- Holds a desk robot's displays, boards and cell; 20,000 a year; one side action per mould.
- Datum: X right, Y up from the widest line, Z forward from the housing joint. Sizes in mm.
- Front housing: posts end at Z 10; pin holes 3.4 at (±29.4, 18.7), 2 mm screws at (±9, 25.5) and (0, -20.5).
- Displays: 20.1 across, 1.8 thick, fronts at (±19.4, 2, 18.7), splayed 12° outward, each with a connector ledge on top and a 4.5 wide tail.
- Four snap arms round each eye, centred 0.8 inboard of its display, from 33° above outward; inner faces at radius 15.6 may lean in 0.2.
- Main board: front at Z 2.4, screws at (±27, 17.5).
- From the front housing to the main board, within 4.2 of the middle: two touch tails 3.5 wide and two microphone leads 0.6 thick.
- Charge board: underside Y 6.4, screw at Z -23, 2.1 hole at Z -12.7; 20 N from a plug 7 off centre.
- Cell: 52 x 10 x 34, 33 g, at Y -8.3, swelling 9 percent.

One frame for displays, boards and cell saves brackets and hand work. A 1.5 mm plate rests on the posts, found by two pins and held by three screws. Cups in front hold the displays in keyed pockets, cut square to each eye's axis, and windows let their tails through. Ribs stand 0.2 mm behind the snap arms, so the eyes are locked once the frame is screwed in.

Behind the plate, a four-sided bay with 1.1 mm walls shields the cell. It is 12.3 mm high inside at its mouth, which leaves 1.15 mm a side for soft foam and swelling.

ABS moulds this with a straight pull, except for the charge board's boss and peg, which point upward. They take the one slide. The plug shears the 2 mm peg at about 8 MPa; bending of its post is to be tested. A slot open at the top lets leads be laid in, not threaded.

The part in build123d (millimetres):

```python
"""Carrier."""

import math
from functools import cache
from build123d import *

HOUSING = (42.5, 39, 29, 2.3, 2.5, (26, 0.15, 2.5), (38, 0.45, 2.1))
FACE_Z = HOUSING[5][0]
DRAFT = 1
RIB_DRAFT = 0.6
SHUT_OFF = 4  # the draft where steel shuts on steel
EYE_X, EYE_Y, EYE_Z, SPLAY = 19.5, 2, 22.8, 12
EYE_TAPER = SPLAY + DRAFT  # lets a splayed pocket leave a straight mould
TAB_ANGLE, TABS = 33, 4
LEDGE = -8
ARM_R = 17.1
ARM_T = 1.5
ARM_END = -9.6
SCREEN_X = 0.8  # a screen sits this far outward of its splayed axis, so that from ahead it is centred in the eye's front opening
DISPLAY_D, DISPLAY_T, DISPLAY_FRONT = 20.1, 1.8, -4.05  # 0.71 inch TFT
DISPLAY_LEDGE_W = 10
DISPLAY_LEDGE_Y = 12.2
PIN_AT = (29.4, 18.7)
GLUE = 0.03
SCREW_D = 2
SCREW_L = 8
PILOT_D = 1.6
CLEAR_D = 2.3
POST_D = 4.4
LEAD_IN = 0.3
PLATE_FRONT, PLATE_T = 10, 1.5
PLATE_BACK = PLATE_FRONT - PLATE_T
LEAD_SLOT_W = 9.2  # open to the top, so that tails and leads are laid in, not threaded
PLATE = [(LEAD_SLOT_W / 2, 0, 1), (LEAD_SLOT_W / 2, 29, 2), (12.5, 29, 3), (16, 21.2, 3), (32.7, 21.2, 3), (32.7, -7, 6), (28.5, -16.8, 2), (7, -16.8, 2), (3.5, -24, 3)]
CARRIER_SCREWS = [(-9, 25.5), (9, 25.5), (0, -20.5)]
CUP_D, CUP_WALL, DISPLAY_PLAY, COVE_R = 26.4, 1.4, 0.15, 0.6
KEEPER_W, KEEPER_PLAY, KEEPER_TOP = 1.4, 0.2, LEDGE + 1
PIN_D, PIN_H = 3.2, 2.5
FLEX_WINDOW, FLEX_WINDOW_AT = (9, 5.6), (17.6, 15)
BOARD_RIB_X, RIB_T = 5.7, 1.1
CELL, CELL_Y, CELL_R, CELL_PLAY = (52, 10, 34), -8.3, 2, 0.6
BAY_WALL = 1.1
BAY_END_Z = -26
BAY_LEAD_IN = 0.45
BAY_NOTCH = (3, 9)
CUSHION_GAP = 1.15
BAY = (CELL[0] + 2 * CELL_PLAY, CELL[1] + 2 * CUSHION_GAP)
BOARD_T = 1
MAIN = (66, 30)
MAIN_Y = 17
MAIN_Z = 2.4
MAIN_HOLE, MAIN_NOTCH = (27, 0.5), (36, 5)
CHARGE, CHARGE_Y, CHARGE_Z = (38, 26), 6.4, -23
CHARGE_HOLE_Y = 0
PEG_Y = -10.3
PEG_D = 2
PEG_H = 1.6
PEG_POST_D = 2.8
SIDES = (-1, 1)
ON_BASE = (Align.CENTER, Align.CENTER, Align.MIN)
EYE = {side: Location((side * EYE_X, EYE_Y, EYE_Z), (0, side * SPLAY, 0)) for side in SIDES}
SCREEN = {side: EYE[side] * Pos(side * SCREEN_X, 0, DISPLAY_FRONT) for side in SIDES}
CHARGE_BOARD = Location((0, CHARGE_Y, CHARGE_Z), (-90, 0, 0))
SEAT = (EYE[1] * Pos(Z=DISPLAY_FRONT)).position
NOTCH_ANGLES = range(TAB_ANGLE, 360, 360 // TABS)
POST_POINTS = [(side * MAIN_HOLE[0], MAIN_Y + MAIN_HOLE[1]) for side in SIDES]
PIN_POINTS = [(side * PIN_AT[0], PIN_AT[1]) for side in SIDES]


def tan(degrees):
    return math.tan(math.radians(degrees))


def symmetric(corners):
    """A polygon from the corners (x, y, radius) of its right half."""
    both = corners + [(-x, y, r) for x, y, r in reversed(corners)]
    with BuildSketch() as sketch:
        with BuildLine():
            FilletPolyline([corner[:2] for corner in both], radius=[corner[2] for corner in both], close=True)
        make_face()
    return sketch.sketch


def slot_between(start, end, width):
    """A round-ended slot."""
    run = Vector(end) - Vector(start)
    with BuildSketch() as sketch:
        with Locations(Vector(start) + run / 2):
            SlotCenterToCenter(run.length, width, rotation=math.degrees(math.atan2(run.Y, run.X)))
    return sketch.sketch


def pilot_holes(points, mouth_z, end_z):
    """Cored pilots with a lead-in, for thread-forming screws that enter toward +Z."""
    mouth = PILOT_D / 2 + tan(RIB_DRAFT) * SCREW_D * 2
    with BuildPart() as holes:
        with Locations([(x, y, mouth_z) for x, y in points]):
            Cone(mouth, mouth - tan(RIB_DRAFT) * (end_z - mouth_z), end_z - mouth_z, align=ON_BASE)
            Cone(mouth + LEAD_IN, mouth - 0.05, LEAD_IN, align=ON_BASE)
    return holes.part


def display_outline(margin=0):
    with BuildSketch() as sketch:
        Circle(DISPLAY_D / 2 + margin)
        Rectangle(DISPLAY_LEDGE_W + 2 * margin, DISPLAY_LEDGE_Y + margin, align=(Align.CENTER, Align.MIN))
    return sketch.sketch


def cup(diameter, base_z, top):
    """A drafted drum for each eye, cut off square to that eye's axis."""
    with BuildPart() as drums:
        with BuildSketch(Plane.XY.offset(base_z)):
            with Locations((SEAT.X, SEAT.Y)):
                Circle(diameter / 2)
        extrude(amount=FACE_Z, taper=DRAFT)
        split(bisect_by=Plane(EYE[1]).offset(top), keep=Keep.BOTTOM)
        mirror(about=Plane.YZ)
    return drums.part


def keepers():
    """A rib behind the end of each snap arm: once the carrier is screwed in, no barb can leave its ledge."""
    reach = 4
    with BuildPart() as ribs:
        for angle in NOTCH_ANGLES:
            heel, top = ((EYE[1] * Rot(Z=angle) * Pos(ARM_R - ARM_T - KEEPER_PLAY, 0, z)).position for z in (ARM_END, KEEPER_TOP))
            tip = min(heel, top, key=lambda point: point.dot(Vector(1, 0).rotate(Axis.Z, angle)))
            with BuildSketch(Plane.XY.offset(top.Z)):
                with Locations(Location((tip.X, tip.Y), angle)):
                    Rectangle(reach, KEEPER_W, align=(Align.MAX, Align.CENTER))
            rib = extrude(amount=PLATE_FRONT - top.Z, taper=-RIB_DRAFT, mode=Mode.PRIVATE)
            add(rib.chamfer(LEAD_IN, None, [rib.edges().group_by(Axis.Z)[-1].sort_by_distance(tip)[0]]))
        mirror(about=Plane.YZ)
    return ribs.part


@cache
def cell_bay():
    """The sleeve that shields the cell on all four sides, notched for its leads; its walls run on into the cups."""
    length = FACE_Z - BAY_END_Z
    with BuildPart() as bay:
        with BuildSketch(Plane.XY.offset(BAY_END_Z)):
            with Locations((0, CELL_Y)):
                RectangleRounded(BAY[0] + 2 * BAY_WALL, BAY[1] + 2 * BAY_WALL, CELL_R + BAY_WALL)
        extrude(amount=length, taper=-RIB_DRAFT)
        with BuildSketch(Plane.XY.offset(BAY_END_Z)):
            with Locations((0, CELL_Y)):
                RectangleRounded(*BAY, CELL_R)
        extrude(amount=length, taper=RIB_DRAFT, mode=Mode.SUBTRACT)
        chamfer(bay.faces().sort_by(Axis.Z)[0].inner_wires()[0].edges(), BAY_LEAD_IN)
        with BuildSketch(Plane.XY.offset(BAY_END_Z)):
            with Locations((-BAY[0] / 2, CELL_Y)):
                Rectangle(4 * BAY_WALL, BAY_NOTCH[0])
        extrude(amount=BAY_NOTCH[1], taper=DRAFT, mode=Mode.SUBTRACT)
    return bay.part


def charge_mount():
    """On the bay's roof: the boss and the peg that hold the charge board, tied by a rib. The pilot stays blind over the cell."""
    height = CHARGE_Y - (CELL_Y + BAY[1] / 2 + BAY_WALL / 2)
    with BuildPart() as mount:
        with BuildSketch():
            with Locations((0, CHARGE_HOLE_Y)):
                Circle(POST_D / 2)
            with Locations((0, PEG_Y)):
                Circle(PEG_POST_D / 2)
            add(slot_between((0, CHARGE_HOLE_Y), (0, PEG_Y), RIB_T))
        extrude(amount=-height, taper=-DRAFT)
        with Locations((0, PEG_Y)):
            Cylinder(PEG_D / 2, PEG_H, align=ON_BASE)
        chamfer(mount.edges().group_by(Axis.Z)[-1], LEAD_IN)
    return CHARGE_BOARD * mount.part


def rib_coves():
    """The coves where the two board ribs stand on the bay's roof."""
    roof, radius = CELL_Y + BAY[1] / 2 + BAY_WALL, PLATE_T / 2
    with BuildPart() as coves:
        for z in (BAY_END_Z, PLATE_BACK):
            grown = tan(RIB_DRAFT) * (z - BAY_END_Z)
            half = RIB_T / 2 + grown + radius - 0.05
            with BuildSketch(Plane.XY.offset(z)):
                with Locations((BOARD_RIB_X, roof + grown + radius - 0.05)):
                    Rectangle(2 * half, radius + BAY_WALL / 4, align=(Align.CENTER, Align.MAX))
                    with GridLocations(2 * half, 0, 2, 1):
                        Circle(radius, mode=Mode.SUBTRACT)
        loft(ruled=True)
        mirror(about=Plane.YZ)
    return coves.part


@cache
def flex_windows():
    with BuildPart() as windows:
        with BuildSketch(Plane.XY.offset(PLATE_BACK)):
            with Locations([(side * FLEX_WINDOW_AT[0], FLEX_WINDOW_AT[1]) for side in SIDES]):
                Rectangle(*FLEX_WINDOW)
        extrude(amount=FACE_Z - PLATE_BACK, taper=-SHUT_OFF)
    return windows.part


@cache
def cup_rooms():
    """The rooms inside the cups, on both sides of the bay's wall, with their corners rounded."""
    with BuildPart() as rooms:
        add(cup(CUP_D - 2 * CUP_WALL, PLATE_BACK - 2 * COVE_R, DISPLAY_FRONT - DISPLAY_T - CUP_WALL))
        add(cell_bay(), mode=Mode.SUBTRACT)
        corners = rooms.edges().filter_by(GeomType.BSPLINE).filter_by(lambda edge: edge.bounding_box().size.Z > 2 * PLATE_T)
        fillet(corners, PLATE_T / 2)
        fillet(rooms.edges().filter_by(lambda edge: edge.bounding_box().min.Z > PLATE_FRONT), COVE_R)
    return rooms.part


floor = -DISPLAY_T - GLUE
with BuildPart() as carrier:
    extrude(Pos(Z=PLATE_BACK) * symmetric(PLATE), amount=PLATE_T, dir=(0, 0, 1))
    # The cell's bay behind the plate and two cups in front, each with a cove at its root
    add(split(cell_bay(), Plane.XY.offset(PLATE_BACK), Keep.BOTTOM, mode=Mode.PRIVATE))
    add(cup(CUP_D, PLATE_FRONT, DISPLAY_FRONT))
    sheet = carrier.faces().filter_by(Plane.XY).filter_by_position(Axis.Z, PLATE_BACK - 0.1, PLATE_FRONT + 0.1).sort_by(SortBy.AREA)
    fillet([edge for root in (sheet[0].outer_wire(), *sheet[1].inner_wires(), *sheet[2].inner_wires()) for edge in root.edges()], COVE_R)
    add(keepers())
    add(cup_rooms(), mode=Mode.SUBTRACT)
    # Keyed pockets for the displays
    for screen in SCREEN.values():
        loft([screen * Pos(Z=floor + rise) * display_outline(DISPLAY_PLAY + rise * tan(EYE_TAPER)) for rise in (0, 2)], ruled=True, mode=Mode.SUBTRACT)
    add(flex_windows(), mode=Mode.SUBTRACT)
    # Two stepped ribs: the charge board lies on their backs, the main board rests on the step
    root, back = CELL_Y + (BAY[1] + BAY_WALL) / 2, CHARGE_Y - tan(RIB_DRAFT) * (CHARGE_Z + CHARGE[1] / 2 - BAY_END_Z)
    add(rib_coves())
    for z, top in ((BAY_END_Z, back), (MAIN_Z, MAIN_Y - MAIN[1] / 2 + MAIN_NOTCH[1] + 3)):
        with BuildSketch(Plane.XY.offset(z)):
            with Locations([(side * BOARD_RIB_X, root) for side in SIDES]):
                Rectangle(RIB_T + 2 * tan(RIB_DRAFT) * (z - BAY_END_Z), top - root, align=(Align.CENTER, Align.MIN))
        extrude(amount=PLATE_BACK - z, taper=-RIB_DRAFT)
    add(charge_mount())
    add(CHARGE_BOARD * Rot(Y=180) * pilot_holes([(0, CHARGE_HOLE_Y)], 0, SCREW_L - BOARD_T + 0.5), mode=Mode.SUBTRACT)
    # Posts for the main board, and pins that find the front housing
    with BuildSketch(Plane.XY.offset(MAIN_Z)):
        with Locations(POST_POINTS):
            Circle(POST_D / 2)
    extrude(amount=PLATE_BACK - MAIN_Z, taper=-DRAFT)
    add(pilot_holes(POST_POINTS, MAIN_Z, PLATE_FRONT), mode=Mode.SUBTRACT)
    with Locations([(x, y, PLATE_FRONT) for x, y in PIN_POINTS]):
        Cylinder(PIN_D / 2, PIN_H, align=ON_BASE)
    chamfer(carrier.edges(Select.LAST).group_by(Axis.Z)[-1], LEAD_IN)
    with BuildSketch(Plane.XY.offset(PLATE_BACK)):
        with Locations(CARRIER_SCREWS):
            Circle(CLEAR_D / 2)
    extrude(amount=PLATE_T, mode=Mode.SUBTRACT)

result = carrier.part
```
